A small door in a mower's lid covers the main switch. Datum: middle of the hinge axis at its front edge, x rearward, z up.

- Opening: from x = −5 to 126, 117 mm wide in front and 102 mm behind. The lid's face rises from z = 3.6 at the hinge to 18.4 at the rear, and the door must continue it. Behind the opening the lid has a finger recess, to x = 136 and with its floor at z = 12.4, for lifting the door by its rear edge.
- Hinge: half-open bearings for a 4 mm axle, 59 to 62.5 mm to each side. They open downward, and the part under the lid closes them once the door is in.
- Rests under the door at (116, ±38, 12.9).
- A 6 x 3 mm magnet at (114, 0), top at z = 10.7, attracts a like one 0.5 mm above it.
- Opens 75°, then stops on a cross wall whose front face is at x = 3.1 and top at z = −12.6.
- Someone may push the open edge with 20 N.
- Sun and rain; 50,000 a year.

The open door is a long lever on a short stop. Pushed with 20 N at its edge, it loads the stop with 20 × 126 / 11.2 = 225 N. I spread that over five heels below the hinge, 24 mm apart, so each takes 45 N. They swing down as the door opens and meet the wall's top edge at 75°.

The hinge axle is part of the moulding. It runs along the whole front edge, stiffens it, and ends in two 4 mm stubs that go into the bearings from under the lid, so no separate pin is needed.

The plate is 3 mm ASA, moulded in colour to match a lid that stands in the sun. It leaves a gap of about 0.6 mm at the sides and 2 mm at the hinge, where the front edge swings. Two small feet meet the rests, and a boss holds the magnet. The feet take the closing blow, and the magnets keep their 0.5 mm gap.

CAD program (build123d, mm):

```python
"""Hatch, in the mower's coordinates: the brief's datum lies at (-218, 0, 247.6), with the axes the same way."""

import math
from functools import cache
from build123d import *

def slope(angle):
    return math.tan(math.radians(angle))


def between(rows, x):
    """The second value of the rows, read off at x along straight lines."""
    a, b = next((pair for pair in zip(rows, rows[1:]) if x <= pair[1][0]), rows[-2:])
    return a[1] + (b[1] - a[1]) * (x - a[0]) / (b[0] - a[0])


def both(spots):
    """Places on the right, and the same on the left."""
    return [(x, side * y, *rest) for x, y, *rest in spots for side in (1, -1)]


def whole(half):
    """A symmetric outline from its right half, which runs from front to back."""
    return [(x, -y, *rest) for x, y, *rest in half] + list(half[::-1])


WALL = 3  # of the outer mouldings
DRAFT, PIN_DRAFT = 1.5, 0.6  # on walls unless told, and the hatch's edge is given 0.5; on ribs, bosses and core pins
LID = [(-305, 237, 98, 158, 226), (-213, 252, 94, 149, 233), (-93, 266, 87, 136, 246), (-13, 273.5, 82, 128, 255), (112, 283.5, 74, 115, 268.5), (200, 288, 66, 106, 277.5), (263, 290.5, 58, 99, 284), (320, 291.5, 50, 90, 288.5)]
HATCH_PLAN = [(-221, 58, 5), (-93, 50.5, 5)]
MAGNET_D, MAGNET_H = 6, 3
MAGNET_SEAT = MAGNET_D + 0.1
HINGE_X = -218
HINGE_Z = 247.6
HINGE_D = 4
HINGE_Y = 62.5
HEEL = [(8, 2.6), (-3.2, 1.2), (-3.4, -1), (-15, -3.1), (-15, -6.1), (0, -6.6)]  # about the hinge; the heels are the open hatch's stop
HEEL_PITCH = 24
HEEL_COUNT = 5
HATCH_REST, HATCH_REST_Z = both([(-102, 38)]), 260.5
HATCH_CATCH = [(-104, 0)]
CATCH_Z = 258.8


def plan(corners, z=0, grow=0):
    """A sketch at height z from corners (x, y, radius), grown all round. z may be two points (x, z) of a sloping plane."""
    spots = [Vector(c[0], c[1]) for c in corners]
    hand = math.copysign(1, sum(a.cross(b).Z for a, b in zip(spots, spots[1:] + spots[:1])))
    lift = (lambda p: Vector(p.X, p.Y, between(z, p.X))) if isinstance(z, tuple) else (lambda p: Vector(p.X, p.Y, z))
    bends = []
    for k, corner in enumerate(corners):
        come, go = (spots[k] - spots[k - 1]).normalized(), (spots[(k + 1) % len(spots)] - spots[k]).normalized()
        tip = spots[k] + Vector(come.Y + go.Y, -come.X - go.X) * (hand * grow / (1 + come.dot(go)))
        r = max(corner[2] + grow * math.copysign(1, come.cross(go).Z * hand), 0.3) if corner[2:] and corner[2] else 0
        half = math.acos(come.dot(go)) / 2
        bends.append([lift(p) for p in (tip - come * r * math.tan(half), tip + (go - come).normalized() * r * (1 / math.cos(half) - 1), tip + go * r * math.tan(half))])
    edges = []
    for (a, m, b), following in zip(bends, bends[1:] + bends[:1]):
        if (a - b).length > 1e-6 and isinstance(z, tuple):
            edges.append(Edge.make_spline([a, m, b]))
        elif (a - b).length > 1e-6:
            edges.append(Edge.make_three_point_arc(a, m, b))
        edges.append(Edge.make_line(b, following[0]))
    return Face(Wire(edges))


def drafted(corners, z0, z1, draft=DRAFT, grow=0, on=Plane.XY):
    """A block from z0 that narrows toward z1."""
    ends = [on * plan(corners, z0, grow), on * plan(corners, z1, grow - abs(z1 - z0) * slope(draft))]
    return Solid.make_loft([end.outer_wire() for end in ends], ruled=True)


def pins(spots, z0, z1, d, draft=PIN_DRAFT, on=Plane.XY):
    """Round posts or core pins, d across at z1 and wider toward z0."""
    root = d / 2 + abs(z1 - z0) * slope(draft)
    feet = [on * Location((x, y, z0), (0 if z1 > z0 else 180, 0, 0)) for x, y, *_ in spots]
    one = Solid.make_cone(root, d / 2, abs(z1 - z0)) if draft else Solid.make_cylinder(root, abs(z1 - z0))
    return [one.moved(foot) for foot in feet]


def web(a, b, z0, z1, t=2, draft=PIN_DRAFT, on=Plane.XY):
    """A rib from a to b, t thick at z1 and thicker toward its root at z0."""
    a, b = Vector(*a[:2]), Vector(*b[:2])
    side = (b - a).normalized().cross(Vector(0, 0, t / 2))
    return drafted([(p.X, p.Y) for p in (a + side, b + side, b - side, a - side)], z1, z0, -draft, on=on)


def across(edges, y0, y1):
    """A profile of (x, z) corners drawn from y0 to y1. A pair of points in place of a corner is an arc through the first to the second."""
    lines, last = [], edges[0]
    for step in [*edges[1:], edges[0]]:
        spots = [Vector(x, y0, z) for x, z in ([last, *step] if isinstance(step[0], tuple) else [last, step])]
        lines.append(Edge.make_three_point_arc(*spots) if len(spots) == 3 else Edge.make_line(*spots))
        last = (spots[-1].X, spots[-1].Z)
    return Solid.extrude(Face(Wire(lines)), (0, y1 - y0, 0))


@cache
def under_lid(drop=0, lean=0):
    """All that lies under the lid's top face, or under a face so much lower. lean: of its sides, beyond the lid."""
    rows = []
    for x, high, crown, edge, low in LID:
        side = (low - high) / (edge - crown)
        half = [(crown - drop * 0.15, high - drop), (edge + 20, low + 20 * side - drop * math.hypot(1, side)), (edge + 20 + (low - 150) * slope(lean), 150)]
        rows.append(Wire.make_polygon([(x, y, z) for y, z in [(-y, z) for y, z in half[::-1]] + half]))
    return Solid.make_loft(rows)


with BuildPart() as hatch:
    add(drafted(whole(HATCH_PLAN), 245, 275, 0.5, 0.1))
    add(under_lid(), mode=Mode.INTERSECT)
    add(under_lid(WALL).cut(*pins(HATCH_REST, 270, HATCH_REST_Z, 3), *pins(HATCH_CATCH, 270, CATCH_Z, MAGNET_D + 3.6)), mode=Mode.SUBTRACT)
    add(pins(HATCH_CATCH, CATCH_Z, CATCH_Z + MAGNET_H, MAGNET_SEAT, 0), mode=Mode.SUBTRACT)
    with BuildSketch(Plane.XZ):
        with Locations((HINGE_X, HINGE_Z)):
            Circle(HINGE_D / 2)
    extrude(amount=HINGE_Y, both=True)
    add(web((HINGE_X, 0.4 - HATCH_PLAN[0][1]), (HINGE_X, HATCH_PLAN[0][1] - 0.4), HINGE_Z + 2.4, HINGE_Z - 0.2, HINGE_D + 0.1) & drafted(whole(HATCH_PLAN), 245, 275, 0.5, -0.1))
    heel = across([(HINGE_X + x, HINGE_Z + z) for x, z in HEEL], -2, 2) & web((HINGE_X - 20, 0), (HINGE_X + 20, 0), HINGE_Z + 3, HINGE_Z - 7, 2.2, 1)
    with GridLocations(0, HEEL_PITCH, 1, HEEL_COUNT):
        add(heel)

result = hatch.part
```
